- The forearm of a heavy robot, between elbow casing and wrist reducer. Datum: the elbow axis, with z along the forearm.
- Elbow casing: face at z = 258 with a 190 mm bore, 16 deep, whose mouth holds a 3 mm O-ring; sixteen M12 threads on a 240 circle, and at the top of that circle a 10 mm spring pin that stands out 12 mm.
- Reducer: seat at z = 950, pilot 180 mm and 14 long, with a 3 mm O-ring at its root; twelve M8 on a 210 circle. Its input gears sweep 142 mm across, back to z = 923.
- A hollow drive shaft, 65 mm outside, runs through in two bearings of 60 × 95 × 18, at z = 252 to 270 and 885 to 903. A seal of 65 × 85 × 8 lies on the inner side of each.
- Grease stays at the ends; the middle stays dry.
- Tool hoses need three fixing places along the top.
- Peak loads: 12,000 N m bending at the root, 3,900 N m twist.
- Little deflection; 3,000 a year.

Bending decides the section, and a round tube also carries the twist. Ductile iron is stiff, and it casts the tube, both flanges and the hose pads in one piece on a single core.

The tube is 146 mm outside with a 10 mm wall. Its section modulus is about 136,000 mm³, so 12,000 N m gives 88 MPa. Toward the root it flares into a flange 272 mm across and 20 mm thick, whose screws go in from the front.

Both ends are turned. Each has a 95 mm bearing seat and an 85 mm seal seat in line, so the shaft's bearings share the forearm's axis. The bore narrows to 78 mm beside the seals, which gives them shoulders.

At the nose a 150 mm room clears the input gears. A plugged port there lets grease out, and another drains the dry middle if a seal leaks. Three pads on top each have two M8 threads.

The part in FreeCAD (millimetres):

```python
"""Forearm: z runs along its own axis, which passes 225 mm above the elbow axis; z = 0 is level with that axis, and +Y is up."""

import math
import FreeCAD as App
import Part
from FreeCAD import Vector


def polar(radius, angle, at=(0, 0)):
    return at[0] + radius * math.cos(math.radians(angle)), at[1] + radius * math.sin(math.radians(angle))


def circle(d, count, first=0, at=(0, 0)):
    return [polar(d / 2, first + 360 * k / count, at) for k in range(count)]


def grid(us, vs):
    return [(u, v) for u in us for v in vs]


def oblong(u0, u1, v0, v1, radius=0):
    return [(u0, v0, radius), (u1, v0, radius), (u1, v1, radius), (u0, v1, radius)]


def centred(size, at=(0, 0), radius=0):
    return oblong(at[0] - size[0] / 2, at[0] + size[0] / 2, at[1] - size[1] / 2, at[1] + size[1] / 2, radius)


def tapped(way, d, top, depth, points):
    return way, d, top, depth, points, PITCH[d]


def plug_port(way, top, depth, points, sunk=()):
    return way, 12, top, depth, points, 1.5, sunk


def pin_hole(way, d, top, at):
    """For one half of the spring pin that clocks a bolted joint."""
    return way, d, top, CLOCKING_PINS[d] / 2 + 0.5, [at]


PITCH = {4: 0.7, 5: 0.8, 6: 1, 8: 1.25, 10: 1.5, 12: 1.75, 16: 2, 20: 2.5}
CLEARANCE = {4: 4.5, 5: 5.5, 6: 6.6, 8: 9, 10: 11, 12: 13.5, 16: 17.5, 20: 24}
DRAFT = 1.5
STOCK = 3
DRILL_POINT = 0.18
EASY = 0.12
CLOCKING_PINS = {6: 12, 10: 24}  # ISO 8752: length
CORD_SEAT = 4.1
FOREARM_SEAL = (65, 85, 8)
J4_PILOT = 180
J4_CASE_HOLES = circle(210, 12, 15)
FOREARM_SEAT = 258
J4_SEAT, ROOT_FLANGE = 950, 278
FOREARM_OUTSIDE = [(0, 247), (98, 247), (99, 255), (136, 256), (136, 280), (106, 281), (100, 292, 20), (74, 345, 90), (73, 872, 6), (78, 880, 6), (78, 900, 18), (115, 930, 6),
                   (115, J4_SEAT + STOCK), (0, J4_SEAT + STOCK)]
FOREARM_INSIDE = [(0, 190), (39, 190), (39, 284, 3), (76, 290, 8), (63, 345, 60), (63, 862, 8), (39, 871, 3), (39, 908, 3), (68, 914, 5), (73, 940), (73, 1010), (0, 1010)]
FOREARM_PADS, PAD_TOP = (425, 600, 772), 84
# way, diameter, floor, top, boss, lead
FOREARM_SEATS = {
    "spigot end": ("-Z", 280, 250, 247),
    "root face": ("-Z", 280, FOREARM_SEAT, 250, 190 - EASY),
    "root bearing": ("-Z", 95, 270, 250, 0, 1),
    "root seal": ("-Z", FOREARM_SEAL[1], 280, 270, 0, 0.5),
    "screw face": ("+Z", 280, ROOT_FLANGE, 282, 216),
    "nose face": ("+Z", 240, J4_SEAT, J4_SEAT + STOCK),
    "reducer pilot": ("+Z", J4_PILOT, 935, J4_SEAT, 0, CORD_SEAT),
    "gear room": ("+Z", 150, 918, 935),
    "nose bearing": ("+Z", 95, 885, 918),
    "nose seal": ("+Z", FOREARM_SEAL[1], 875, 885, 0, 0.5),
}
# way, diameter, top, depth, points, pitch, sunk
FOREARM_HOLES = {
    "root screws": ("-Z", CLEARANCE[12], FOREARM_SEAT, 22, circle(240, 16, 11.25)),
    "root pin": pin_hole("-Z", 10, FOREARM_SEAT, polar(120, 90)),
    "reducer screws": tapped("+Z", 8, J4_SEAT, 16, J4_CASE_HOLES),
    "pad holes": tapped("+Y", 8, PAD_TOP, 12, grid((-16, 16), FOREARM_PADS)),
    "drain": plug_port("-X", -72, 14, [(0, 850)], (18, 3)),  # of the dry hollow between the two seals
    "grease outlet": plug_port("-X", -92, 26, [(0, 922)], (18, 23)),
}


def sense(way):
    return 1 if way[0] == "+" else -1


def spot(axis, level, at=(0, 0)):
    return {"X": Vector(level, at[0], at[1]), "Y": Vector(at[0], level, at[1]), "Z": Vector(at[0], at[1], level)}[axis[-1]]


def on(way, level=0, at=(0, 0)):
    """The place whose z points that way."""
    return App.Placement(spot(way, level, at), App.Rotation(Vector(0, 0, 1), spot(way, sense(way))))


def corners(points, level=0):
    """For each corner (x, z) or (x, z, radius): the point itself, or the start, middle and end of its arc."""
    result = []
    for before, here, after in zip(points[-1:] + points[:-1], points, points[1:] + points[:1]):
        p, radius = spot("Y", level, here), here[2] if len(here) > 2 else 0
        if not radius:
            result.append([p])
            continue
        a = (spot("Y", level, before) - p).normalize()
        b = (spot("Y", level, after) - p).normalize()
        half = a.getAngle(b) / 2
        reach = radius / math.tan(half)
        result.append([p + a * reach, p + (a + b).normalize() * (radius * (1 / math.sin(half) - 1)), p + b * reach])
    return result


def outline(points, level=0):
    """A closed wire through corners, square to the Y axis."""
    rounded, edges = corners(points, level), []
    for corner, following in zip(rounded, rounded[1:] + rounded[:1]):
        if len(corner) == 3:
            edges.append(Part.Arc(*corner).toShape())
        edges.append(Part.LineSegment(corner[-1], following[0]).toShape())
    return Part.Wire(edges)


def drafted(size, at, radius, start, end, edge):
    """A rounded oblong that tapers along Y from start to end, where its edge is rounded."""
    inset = (end - start) * math.tan(math.radians(DRAFT))
    foot = outline(centred(size, at, radius), start)
    head = outline(centred((size[0] - 2 * inset, size[1] - 2 * inset), at, radius - inset), end)
    solid = Part.makeLoft([foot, head], True, True)
    return solid.makeFillet(edge, [e for e in solid.Edges if all(abs(v.Y - end) < 0.001 for v in e.Vertexes)])


def spun(profile):
    """A profile of (radius, level) corners, revolved."""
    return Part.Face(outline(profile)).revolve(Vector(0, 0, 0), Vector(0, 0, 1), 360)


def seat(way, d, floor, top, boss=0, lead=0):
    """The cutter of a machined round face or bore; boss is the diameter left standing, lead the chamfer of a fit."""
    r, core, height = d / 2, boss / 2, abs(top - floor)
    mouth = [(r, height - lead), (r + lead, height), (0, height)] if lead else [(r, height), (core, height)]
    return spun([(core, 0), (r, 0)] + mouth).transformed(on(way, floor).toMatrix())


def holes(way, d, top, depth, points, pitch=0, sunk=()):
    """The cutters of a pattern of holes; tapped if it has a pitch; sunk is a counterbore's diameter and height over top."""
    r, drill, end, core = d / 2, d, depth, []
    if pitch:
        drill, end = round(d - pitch + 0.01, 1), depth + 2.5 * pitch
        core = [(drill / 2, -depth), (drill / 2, -end)]
    mouth = [(0, 2), (r, 2)]
    if sunk:
        mouth = [(0, sunk[1] + 1), (sunk[0] / 2, sunk[1] + 1), (sunk[0] / 2, 0), (r, 0)]
    hole = spun(mouth + [(r, -depth)] + core + [(0, -end - DRILL_POINT * drill)])
    return [hole.transformed(on(way, top, at).toMatrix()) for at in points]


forearm = spun(FOREARM_OUTSIDE)
for z in FOREARM_PADS:
    forearm = forearm.fuse(drafted((62, 30), (0, z), 14, 55, PAD_TOP, 2)).removeSplitter()
    # the seam around the foot of the pad
    seam = [e for e in forearm.Edges if all(60 < v.Y < 75 and abs(v.Z - z) < 16 for v in e.Vertexes)]
    forearm = forearm.makeFillet(4, seam)

forearm = forearm.cut(spun(FOREARM_INSIDE))
forearm = forearm.cut([seat(*feature) for feature in FOREARM_SEATS.values()])
forearm = forearm.cut([tool for feature in FOREARM_HOLES.values() for tool in holes(*feature)])

result = forearm.removeSplitter()
Part.show(result)
```
